Turning with a motor's hollow brass shaft, this nut drives a polished stainless screw back and forth, at 910 N rated and 2,000 N with 1.9 N m in a stall, greased, with under 0.1 mm of axial play. The screw is right-handed Acme, 29°, with 2.54 mm lead, 9.525 mm crest and 6.5 mm root, its groove 0.85 mm wide at the floor. Measured from the nut's middle, the shaft offers a 12 mm bore over ±16 mm, grooves 14 mm across and 5 mm wide at ±4 and ±12 mm, and a 3.5 mm hole across each, all along one diameter, in which nothing may stand more than 8 mm from the axis; 5,000 a year are needed.

Moulding the nut inside the shaft fills the grooves and holes and leaves nothing to fit or lock. The thread forms on a polished core that is screwed out afterwards, so no tool cuts it. PBT-GF30 is stiff and fills the 1 mm wall outside the thread; it relies on the grease for low friction.

The nut is 32 mm long. After a 1.6 mm lead-in at each end, 28.8 mm or 11.3 turns carry load, and 910 N gives 910 / 371 mm² = 2.5 MPa.

The bore is 7 mm over the screw's 6.5 mm root, and the thread's outer diameter is 10 mm over its 9.525 mm crest. Only the flanks touch, with 0.065 mm of axial play.

The grooves take the thrust. Eight lugs in the cross holes take the torque: 1.9 N m at 7 mm radius is 270 N, or 3.5 MPa in shear. They end 8 mm from the axis.

The model, in CadQuery:

```python
"""Drive nut. Moulded in the shaft, with its thread, on a core that is screwed out. z = 0 is its middle, where the groove crosses +x."""

import math
import cadquery as cq

SHAFT_D, SHAFT_BORE = 18, 12
KEY_FLOOR = 8
NUT_L = 32
RIBS, RIB_D, RIB_W = 4, 14, 5  # the nut fills these grooves in the shaft's bore, which take the thrust
RIBS_AT = [(k - (RIBS - 1) / 2) * NUT_L / RIBS for k in range(RIBS)]
CROSS_HOLE = 3.5  # and a cross hole through each, which takes the torque
LEAD = 2.54
ACME_ANGLE = 29
NUT_BORE = 7
NUT_ROOT = 10
NUT_MOUTH, NUT_CHAMFER = 10.2, 1.6
ACME_FLAT = 0.85  # width of the groove's floor


def tan(degrees):
    return math.tan(math.radians(degrees))


def half_section(*corners):
    """A section through the axis from (radius, z) corners."""
    return cq.Workplane("XZ").polyline(corners).close()


def acme_turn(floor_d, mouth_d):
    """One right-hand turn of an Acme groove, starting on +x at z = 0."""
    floor, mouth = ACME_FLAT / 2, ACME_FLAT / 2 + abs(mouth_d - floor_d) / 2 * tan(ACME_ANGLE / 2)
    groove = half_section((floor_d / 2, -floor), (mouth_d / 2, -mouth), (mouth_d / 2, mouth), (floor_d / 2, floor))
    path = cq.Workplane(obj=cq.Wire.makeHelix(LEAD, LEAD, floor_d / 2))
    return groove.sweep(path, isFrenet=True)


def nut_keys():
    """The grooves in the shaft's bore and the holes through them along x, about z = 0."""
    ribs = cq.Workplane("XY").pushPoints([(0, 0, z) for z in RIBS_AT]).cylinder(RIB_W, RIB_D / 2)
    pins = cq.Workplane("YZ").pushPoints([(0, z) for z in RIBS_AT]).cylinder(2 * SHAFT_D, CROSS_HOLE / 2)
    return ribs.union(pins)


def nut_core(grow=1):
    """The room that the screw runs in: the Acme thread, with a lead-in at each end. Its diameters are larger by the factor grow."""
    half, bore, mouth = NUT_L / 2, grow * NUT_BORE / 2, grow * NUT_MOUTH / 2
    turn, turns = acme_turn(grow * NUT_ROOT, 2 * bore - 0.4), math.ceil(half / LEAD) + 1
    core = half_section(
        (0, -half), (mouth, -half), (bore, NUT_CHAMFER - half), (bore, half - NUT_CHAMFER), (mouth, half), (0, half)
    ).revolve(360, (0, 0, 0), (0, 1, 0))
    for k in range(-turns, turns):
        core = core.union(turn.translate((0, 0, k * LEAD)))
    return core.intersect(cq.Workplane("XY").cylinder(NUT_L, SHAFT_BORE / 2))


result = (
    nut_keys()
    .intersect(cq.Workplane("XY").box(2 * KEY_FLOOR, SHAFT_D, NUT_L))  # the lugs end 8 mm from the axis, gate and all
    .union(cq.Workplane("XY").cylinder(NUT_L, SHAFT_BORE / 2))
    .cut(nut_core())
)
```
